A 5 mm toughened glass door weighing 6 kg hangs on two hinges 464 mm apart. Each hinge leaf lies on the outer face of the pane. I need the piece on the inner face that lets the screws grip the glass without loading it at two points.

At each hinge the pane has two holes, 40 mm apart on a vertical line 30 mm from its edge. M4 screws pass through them into the leaf, which is 60 mm tall. A 1 mm soft pad lies between your piece and the glass, and 9 mm washers go under the screw heads.

The door gasket runs parallel to the screw line, 15 mm away, and must not be touched. The door's weight puts about 53 N on each hinge, in the plane of the pane. The inner side sees 37 °C, 95% humidity and peroxide vapour. Quantity: 4,000 a year.

Glass breaks where a load is concentrated, so the piece is simply a stiff strip that spreads two screws over the soft pad. It is 60 mm long, as tall as the hinge leaf opposite, and 18 mm wide. Its edge then stays 6 mm from the gasket.

Less the holes, it bears on about 1,040 mm². If each screw pulls 200 N, the pad sees 400 / 1,040 = 0.4 MPa.

I cut it by laser from 1.5 mm 304, which stands the damp and the peroxide, and needs no bend or tool. The two holes are 4.5 mm, 40 mm apart, and leave the M4 screws room to find their threads.

The corners have a 3 mm radius, and the strips are tumbled, so no burr cuts the pad or a cleaning hand.

The part in CadQuery (millimetres):

```python
"""Clamp plate."""

import cadquery as cq

PLATE = 1.5
CLEAR = 4.5
CLAMP_Z = 20
CLAMP_W = 18
CLAMP_L = 60
CLAMP_R = 3
SIDES = (-1, 1)

t = PLATE

result = (
    cq.Workplane("XY")
    .rect(CLAMP_W, CLAMP_L)
    .extrude(t)
    .edges("|Z")
    .fillet(CLAMP_R)
    .faces(">Z")
    .workplane(origin=(0, 0, t))
    .pushPoints([(0, s * CLAMP_Z) for s in SIDES])
    .hole(CLEAR)
)
```
